Between a motor's worm and the gear that turns a cleaning pad we need an intermediate gear, 200,000 a year. It turns both ways on a fixed 4 mm steel pin.

The pin's axis is the datum, with z=0 on the lower of two fixed faces that hold the gear endways; the upper one is at z=17.75. The pad's gear is moulded nylon: 64 teeth, module 0.8, 20°, profile shift -0.5, faces from z=1.05 to 10.05, axis 30.8 mm away. Its teeth taper 0.6° and are thickest at the bottom. The worm is brass, two-start, right-hand, normal module 0.8, pitch diameter 6.4 mm, lead angle 14.5°. It crosses square to the pin at z=14.05, 20.96 mm away. The worm should turn about 106 times for one turn of the pad.

The pad's gear delivers 2 N m at most and normally turns at 80 rpm. The case is greased and reaches perhaps 80 °C.

The distances settle the teeth: 13 on the pinion and 43 on the worm wheel give 43/2 x 64/13 = 105.8. Acetal runs well on steel, brass and nylon in grease.

At 2 N m the pinion carries 2 / 0.0256 = 78 N, or 78 / (9 x 0.8 x 0.33) = 33 MPa at its roots. Thirteen teeth would be undercut, so their profile is shifted by +0.35. The two shifts don't cancel, which leaves the nylon room to swell. The pinion tapers 0.6° the opposite way to its mate, so the teeth bear along their whole width.

Pinion and blank are moulded in one piece. The wheel's helical teeth wouldn't draw straight, so they are hobbed afterwards, and the bore is reamed to 4.1 mm. The wheel is 7 mm wide, with a pocket that leaves a 2.2 mm web and, under the finished teeth, a 2.2 mm rim. The pocket limits sink, but the walls aren't even as moulded: before hobbing the rim is 2.2 + 2.25 x 0.8 = 4.0 mm thick, nearly twice the web, and voids in it would lie at the roots of the teeth. The mould's gates and holding time must keep the rim fed until it sets, and the first blanks must be sawn through there to look for voids before any are hobbed. The gear is 17.5 mm long and floats 0.25 mm between the faces.

The model, in build123d:

```python
"""Compound gear, about the pin's axis. Its foot is at z = 26 here; the brief's z=0, the lower fixed face, is at z = 25.95."""

import math
from build123d import *

UP = (Align.CENTER, Align.CENTER, Align.MIN)
CUT = Mode.SUBTRACT


def slope(angle):
    return math.tan(math.radians(angle))


def polar(r, angle, x=0, y=0):
    return x + r * math.cos(math.radians(angle)), y + r * math.sin(math.radians(angle))


DRAFT = 1
MODULE, PRESSURE_ANGLE, BACKLASH, TOOTH_DRAFT = 0.8, 20, 0.1, 0.6
STARTS = 2
WHEEL_TEETH = 43
PINION_TEETH = 13
PINION_SHIFT = 0.35
WORM_PD = 6.4
HELIX = math.degrees(math.asin(STARTS * MODULE / WORM_PD))
WORM_PITCH = math.pi * MODULE / math.cos(math.radians(HELIX))
WORM_FLANK = math.degrees(math.atan(slope(PRESSURE_ANGLE) / math.cos(math.radians(HELIX))))  # in the plane of the worm's axis
WHEEL_PD = WHEEL_TEETH * WORM_PITCH / math.pi
PIN_BOSS = 7.4
PIN_BORE = 4.1
PINION_FOOT, PINION_Z, WHEEL_Z, WHEEL_W, WHEEL_WEB, WHEEL_RIM = 26, 26.6, 36.5, 7, 2.2, 2.2
WORM_Z = WHEEL_Z + WHEEL_W / 2


def post(points, d, z0, z1, draft=DRAFT, mode=Mode.ADD):
    """Round bosses or cores, d across at z0 and narrowing toward z1."""
    far = d / 2 - abs(z1 - z0) * slope(draft)
    with Locations(*[(x, y, min(z0, z1)) for x, y in points]):
        if draft:
            Cone(*((d / 2, far) if z1 > z0 else (far, d / 2)), abs(z1 - z0), align=UP, mode=mode)
        else:
            Cylinder(d / 2, abs(z1 - z0), align=UP, mode=mode)


def bore(points, d, z0, z1):
    post(points, d, z0, z1, 0, CUT)


def turned(*points, arc=360):
    """The profile (r, z), turned about z; a third number rounds that corner."""
    with BuildPart() as body:
        with BuildSketch(Plane.XZ) as profile:
            with BuildLine():
                Polyline(*[p[:2] for p in points], close=True)
            make_face()
            for r, z, radius in (p for p in points if len(p) == 3):
                fillet(profile.vertices().sort_by_distance((r, z, 0))[0], radius)
        revolve(revolution_arc=arc)
    return body.part


def involute(teeth, pitch_d, shift=0, flank=PRESSURE_ANGLE, grow=0):
    """A gear's section, with a tooth on +x."""
    pitch, angle = pitch_d / 2, math.radians(flank)
    base, tip, root = pitch * math.cos(angle), pitch + (1 + shift) * MODULE + grow, pitch - (1.25 - shift) * MODULE + grow

    def half(r):
        roll = math.acos(min(base / r, 1))
        return math.degrees((math.pi / 2 + 2 * shift * math.tan(angle)) / teeth - BACKLASH / pitch_d + grow / base + math.tan(angle) - angle - math.tan(roll) + roll)

    start = max(base, root)
    radii = [start + (tip - start) * f for f in (0, 0.12, 0.35, 0.65, 1)]
    step = 360 / teeth
    with BuildLine() as tooth:
        for side in (-1, 1):
            Spline(*[polar(r, side * half(r)) for r in radii])
            if root < base:
                Line(polar(root, side * half(base)), polar(base, side * half(base)))
        ThreePointArc(polar(tip, -half(tip)), polar(tip, 0), polar(tip, half(tip)))
        ThreePointArc(polar(root, half(start)), polar(root, step / 2), polar(root, step - half(start)))
    return Face(Wire([edge.rotate(Axis.Z, k * step) for k in range(teeth) for edge in tooth.edges()]))


def spur(teeth, shift, wide_z, narrow_z):
    """Moulded teeth, true to size at mid face; pinion and gear are drafted opposite ways, so that they bear all along."""
    grow = abs(narrow_z - wide_z) / 2 * slope(TOOTH_DRAFT)
    with BuildPart() as gear:
        loft([Pos(0, 0, z) * involute(teeth, teeth * MODULE, shift, grow=more) for z, more in ((wide_z, grow), (narrow_z, -grow))], ruled=True)
    return gear.part


def compound_gear(wheel):
    """Pinion, hub and pocket on the given worm wheel, or on its plain blank; without the bore."""
    floor, top, rim = WHEEL_Z + WHEEL_WEB, WHEEL_Z + WHEEL_W, WHEEL_PD / 2 - 1.25 * MODULE - WHEEL_RIM
    with BuildPart() as gear:
        add(wheel)
        add(spur(PINION_TEETH, PINION_SHIFT, WHEEL_Z, PINION_Z))
        post([(0, 0)], PIN_BOSS, PINION_Z, PINION_FOOT)
        add(turned((PIN_BOSS / 2 + 0.5, floor, 0.6), (rim - 0.2, floor, 0.6), (rim, top), (PIN_BOSS / 2 + 0.3, top)), mode=CUT)
    return gear.part


twist = math.degrees(WHEEL_W * slope(HELIX) / WHEEL_PD)
section = involute(WHEEL_TEETH, WHEEL_PD, flank=WORM_FLANK)
with BuildPart() as wheel:  # right-hand helix
    loft([Pos(0, 0, WORM_Z + k * WHEEL_W / 2) * Rot(0, 0, k * twist) * section for k in (-1, 0, 1)])
with BuildPart() as gear:
    add(compound_gear(wheel.part))
    bore([(0, 0)], PIN_BORE, PINION_FOOT, WHEEL_Z + WHEEL_W)

result = gear.part
```
